A sliding plate latches one end of a server bezel to its rack ear. Datum: midway between its two guide posts, on the plate's back face. x is down, y toward the bezel's end, z rearward, in mm.

- Posts: 6.1 diameter, x ±26, y 0. They also stop the travel, 6 toward -x.
- Space between slideway and cover: 2.3.
- Ear: 1.5 sheet, front at z 4.5. Catch edges at x -16 and 29, sheet below them; openings 17 tall, 6 wide, at y 12; 10 free behind.
- Release button: foot centre x 1.5, y 7.7; 2 mm pegs 6.5 either side, 2.2 screw between.
- Spring: 5.3 inside, x -30 to -12, y -10.5, pushing +x with 4.1 to 6.5 N.
- Lock cam: axis x 0, y -11.2; hub radius 5.5. Locked, its nose is at x 16; it swings toward -y.

It snaps shut by hand and then holds 50 N per edge. Make 50,000 yearly.

Both catches must move together, so I stamp plate and hooks from one piece of 2 mm DC01 steel. The hooks are bent on a single line. Tumbling takes off the burrs, and the plate is blackened.

Each hook laps its edge by 2.5 mm, with 0.5 mm behind the sheet. The full 6 mm lift clears it by 3.5 mm. The ramps stand at 38 degrees to the push and cover 3.4 mm sideways, more than the lap. At 50 N the hook's root sees about 85 MPa in twist and bending, below the steel's yield.

Slots 12.15 mm long round the posts guide the plate and end its travel. A tang carries the spring and stops about 1 mm short of its seat when lifted. A notch makes room for the cam, and its side is an arm 0.3 mm from the locked nose.

CAD program (OpenSCAD, mm):

```openscad
/*
Latch plate.

The origin is on the plate's back face, at y -9 from the brief's datum. x is down as there, but y runs away from the bezel's end and z forward.
PLATE_Z, SOLE_Z and CATCH_Z are heights above a level 13.5 mm behind that face.
*/

$fn = 96;
eps = 0.01;

LENGTH = 482;
END_Z = 21;
TOP_Z = 35;
CREASE_Y = 168;
PLAY = 0.2;
END_Y = LENGTH / 2;
TILT = atan2(TOP_Z - END_Z, END_Y - CREASE_Y);  // of the bezel's face near its end; SLIDER_Y is measured along this slope
BOSS_D = 6;
SLIDER_X = 1.5;
SLIDER_Y = -17;
STROKE = 6;
PEG_XS = [-6.5, 6.5];
PEG_D = 2;
CAM_REACH = 16;
PLATE_T = 2;
PLATE_Z = 13.5;
BEND_R = 1.5;
HOOK_XS = [-25.5, 19.5];
HOOK_Y = -22;
SHANK = 7;
NOSE = 5;
SOLE_Z = 2;
CATCH_Z = 7;
// a straight ramp, at this angle to the push
RAMP_H = 4.3;
RAMP_ANGLE = 38;
GUIDES = [[-26, -9], [26, -9]];
NOTCH_Y = -5;
SIDE_Y = -2.5;
BACK_Y = 7;
LOCK_GAP = 0.3;
SPRING_X = -30;
SPRING_Y = 1.5;
TANG_L = 11;
TANG_W = 3.5;
SPRING_L = 18;
STEM_HOLE = 2.5;
STEM_Y = SLIDER_Y * cos(TILT);
SHOULDER_X = SPRING_X + SPRING_L;
BEND_Y = HOOK_Y + PLATE_T + BEND_R;
FRONT_Y = BEND_Y + 1;
GUIDE_SLOT_L = BOSS_D + STROKE + 0.15;
GUIDE_SLOT_W = BOSS_D + 2 * PLAY;

// Corners are [x, y] or [x, y, radius].
TANG = [
    [SHOULDER_X, SPRING_Y + TANG_W / 2, 0.6],
    [SHOULDER_X - TANG_L, SPRING_Y + TANG_W / 2, 1.2],
    [SHOULDER_X - TANG_L, SPRING_Y - TANG_W / 2, 1.2],
    [SHOULDER_X, SPRING_Y - TANG_W / 2, 0.6]
];
PLATE_BACK = [
    [39, FRONT_Y, 2], [39, SIDE_Y, 2], [25, SIDE_Y, 2], [25, BACK_Y, 2],
    [CAM_REACH + LOCK_GAP, BACK_Y, 1], [CAM_REACH + LOCK_GAP, NOTCH_Y, 1],
    [-7.5, NOTCH_Y, 1], [-7.5, BACK_Y, 2], [SHOULDER_X, BACK_Y, 1],
    each TANG,
    [SHOULDER_X, SIDE_Y, 0.7], [-34.5, SIDE_Y, 2], [-34.5, FRONT_Y, 2]
];
PLATE_TONGUE = [
    [SLIDER_X - 12, FRONT_Y, 1], [SLIDER_X - 9.5, STEM_Y - 4.3, 1],
    [SLIDER_X + 9.5, STEM_Y - 4.3, 1], [SLIDER_X + 12, FRONT_Y, 1]
];
PLATE_HOLES = [
    [SLIDER_X, STEM_Y, STEM_HOLE],
    for (x = PEG_XS) [SLIDER_X + x, STEM_Y, PEG_D + 0.1]
];  // [x, y, diameter]

function lean(height, angle) = height * tan(angle);

function xy(c) = [c.x, c.y];
function unit(v) = v / norm(v);

// The points of an arc of radius r that rounds corner b between a and c.
function fillet(a, b, c, r) =
    let (
        u = unit(a - b),
        v = unit(c - b),
        half = acos(u * v) / 2,
        centre = b + unit(u + v) * r / sin(half),
        from = b + u * r / tan(half) - centre,
        start = atan2(from.y, from.x),
        turn = (180 - 2 * half) * sign(cross(b - a, c - b)),
        n = ceil($fn * abs(turn) / 360)
    )
    [for (i = [0:n]) centre + r * [cos(start + turn * i / n), sin(start + turn * i / n)]];

// A face from corners [x, y] or [x, y, radius].
module outline(corners) {
    n = len(corners);
    polygon([
        for (i = [0:n - 1])
            let (b = corners[i])
            each len(b) > 2
                ? fillet(xy(corners[(i + n - 1) % n]), xy(b), xy(corners[(i + 1) % n]), b[2])
                : [b]
    ]);
}

// A hook's outline against height, from its root down round the ramp and back.
function hook(x, root) =
    let (tip = x + SHANK + NOSE)
    [
        [x, root],
        [x, SOLE_Z, 1],
        [tip - lean(RAMP_H, RAMP_ANGLE), SOLE_Z, 1],
        [tip, SOLE_Z + RAMP_H, 0.5],
        [tip, CATCH_Z, 0.4],
        [x + SHANK, CATCH_Z, 0.5],
        [x + SHANK, root]
    ];

// The plate's corners where it runs into the hook at x.
function flap(x) = [
    [x, FRONT_Y, 0.9], [x, BEND_Y], [x + SHANK, BEND_Y], [x + SHANK, FRONT_Y, 0.9]
];

module slot(length, width) {
    hull()
        for (side = [-1, 1])
            translate([side * (length - width) / 2, 0])
                circle(d = width);
}

module plate() {
    linear_extrude(PLATE_T)
        difference() {
            outline(concat(flap(HOOK_XS[0]), PLATE_TONGUE, flap(HOOK_XS[1]), PLATE_BACK));
            // the two bosses guide the plate, and the slots' ends stop it
            for (p = GUIDES)
                translate([p.x + STROKE / 2, p.y])
                    slot(GUIDE_SLOT_L, GUIDE_SLOT_W);
            for (h = PLATE_HOLES)
                translate([h.x, h.y])
                    circle(d = h[2]);
        }
}

// A quarter turn from the plate down to a hook, running eps into both.
module bend() {
    outer = BEND_R + PLATE_T;
    step = 360 / $fn;
    translate([0, BEND_Y, -BEND_R])
        rotate([90, 0, 90])
            linear_extrude(SHANK)
                polygon([
                    [eps, BEND_R],
                    [eps, outer],
                    for (a = [90:step:180]) outer * [cos(a), sin(a)],
                    [-outer, -eps],
                    [-BEND_R, -eps],
                    for (a = [180:-step:90]) BEND_R * [cos(a), sin(a)]
                ]);
}

module latch_plate() {
    plate();
    for (x = HOOK_XS) {
        translate([x, 0, 0])
            bend();
        translate([0, HOOK_Y + PLATE_T, -PLATE_Z])
            rotate([90, 0, 0])
                linear_extrude(PLATE_T)
                    outline(hook(x, PLATE_Z - BEND_R));
    }
}

latch_plate();
```
